- Job: keep a servo motor's end turns off the stator's steel and guide them while a needle winds them. One on each end of the stack; 40,000 a year.
- Datum: shaft axis and the stack's end face, to which the part is glued before winding.
- Stack: bore 65; 12 teeth, 7 wide, every 30 degrees. Slots run from 34 to 41 from the axis, with 3 mm mouths.
- Slot liners stand 2.5 out of the stack. Their lips lie at 34 from the axis and must stay free.
- Coils: 50 turns of 0.63 wire round each tooth, up to 9.2 above the stack; the needle passes over the slot mouths.
- At the rear, a cover rests on this part and centres inside it.
- Room: 12 above the stack; 42.3 from the axis in line with a tooth, and 44 in line with a slot.
- 140 V between phases, pulsed; winding at about 110 C.

The part needs a wall outside the coils, a stop inside them and a rounded saddle over each tooth, all insulating at 110 C. Flame-retardant PBT-GF30 does this in one moulding, parted on the face that lies on the stack.

Wall and fences are 11 high, 1.8 above the end turns and 1 below the room's limit. The wall is twelve-sided, so it follows the slot floors, and 1.1 thick at its foot. Each fence is 14 wide, which leaves about 3 mm over each slot mouth for the needle. Over the slots, the fences' backs stop at 33.85 from the axis, just short of the liners' lips.

Each saddle is as wide as its tooth and 3.5 high, so the wire turns above the liner's 2.5 mm cuff, over 1 mm radii. It is cored from below, to avoid a thick lump that would sink. Draft is 1 degree on the fences and 0.5 on the wall. The saddles' flanks, 2.5 high below their radii, would drag in the mould if they had none: they have 0.5 degree too, which takes 0.02 off each side at the top.

CAD program (CadQuery, mm):

```python
"""End insulator. It lies on the stack's end, tooth on tooth: a crown for each coil between an outer wall and an inner fence."""

import math
import cadquery as cq

DRAFT_SHORT = 3
DRAFT_PLASTIC = 0.5
DRAFT_CORE = 1
STATOR_BORE = 65
SLOTS = 12
TOOTH = 7
SLOT_TOP = 34
SLOT_FLOOR = 41
LINER_CUFF = 2.5
COIL_BEND = 1
INSULATOR_WALL, INSULATOR_H, INSULATOR_FENCE, INSULATOR_SETBACK, CROWN_CORE_D, CROWN_CORE_DEPTH = 1.1, 11, 14, 0.15, 3.8, 2.2  # wall and fences stand 1.8 over the end turns
CROWN_H = LINER_CUFF + COIL_BEND
HALF_SLOT = 180 / SLOTS


def tan(degrees):
    return math.tan(math.radians(degrees))


def corners(flat):
    """The corners of a polygon with a flat square to each tooth, from its radius to the flats."""
    radius = flat / math.cos(math.radians(HALF_SLOT))
    angles = [math.radians((2 * i + 1) * HALF_SLOT) for i in range(SLOTS)]
    return [(radius * math.cos(a), radius * math.sin(a)) for a in angles]


def drum(bottom, top):
    """A drafted prism with a flat to each tooth, from its radii to the flats at z = 0 and at INSULATOR_H."""
    return (
        cq.Workplane("XY")
        .polyline(corners(bottom))
        .close()
        .workplane(offset=INSULATOR_H)
        .polyline(corners(top))
        .close()
        .loft(ruled=True)
    )


def back(v):
    return ((SLOT_TOP - INSULATOR_SETBACK - abs(v) * math.sin(math.radians(HALF_SLOT))) / math.cos(math.radians(HALF_SLOT)), v)


foot = STATOR_BORE / 2 + INSULATOR_SETBACK
foot_end = math.sqrt(foot**2 - (INSULATOR_FENCE / 2) ** 2)
fence = (
    cq.Workplane("XY")
    .moveTo(foot_end, -INSULATOR_FENCE / 2)
    .lineTo(*back(-INSULATOR_FENCE / 2))
    .lineTo(*back(-TOOTH / 2))
    .lineTo(*back(TOOTH / 2))
    .lineTo(*back(INSULATOR_FENCE / 2))
    .lineTo(foot_end, INSULATOR_FENCE / 2)
    .threePointArc((foot, 0), (foot_end, -INSULATOR_FENCE / 2))
    .close()
    .extrude(INSULATOR_H, taper=DRAFT_CORE)
)

crown_top = TOOTH / 2 - CROWN_H * tan(DRAFT_PLASTIC)  # its flanks are drafted like the wall
crown = (
    cq.Workplane("YZ", origin=(foot + 1, 0, 0))
    .polyline([(-TOOTH / 2, 0), (TOOTH / 2, 0), (crown_top, CROWN_H), (-crown_top, CROWN_H)])
    .close()
    .extrude(SLOT_FLOOR + INSULATOR_WALL / 2 - foot - 1)
    .edges("|X and >Z")
    .fillet(COIL_BEND)
)

# the crown is cored from below
core = cq.Workplane(
    obj=cq.Solid.makeCone(
        CROWN_CORE_D / 2 + CROWN_CORE_DEPTH * tan(4 * DRAFT_SHORT),
        CROWN_CORE_D / 2,
        CROWN_CORE_DEPTH,
        pnt=cq.Vector((foot + SLOT_FLOOR + INSULATOR_WALL) / 2, 0, 0),
    )
)
tooth = fence.union(crown).cut(core)

draft = INSULATOR_H * tan(DRAFT_PLASTIC)
insulator = drum(SLOT_FLOOR + INSULATOR_WALL, SLOT_FLOOR + INSULATOR_WALL - draft).cut(drum(SLOT_FLOOR, SLOT_FLOOR + draft))
for i in range(SLOTS):
    insulator = insulator.union(tooth.rotate((0, 0, 0), (0, 0, 1), i * 360 / SLOTS))

result = insulator
```
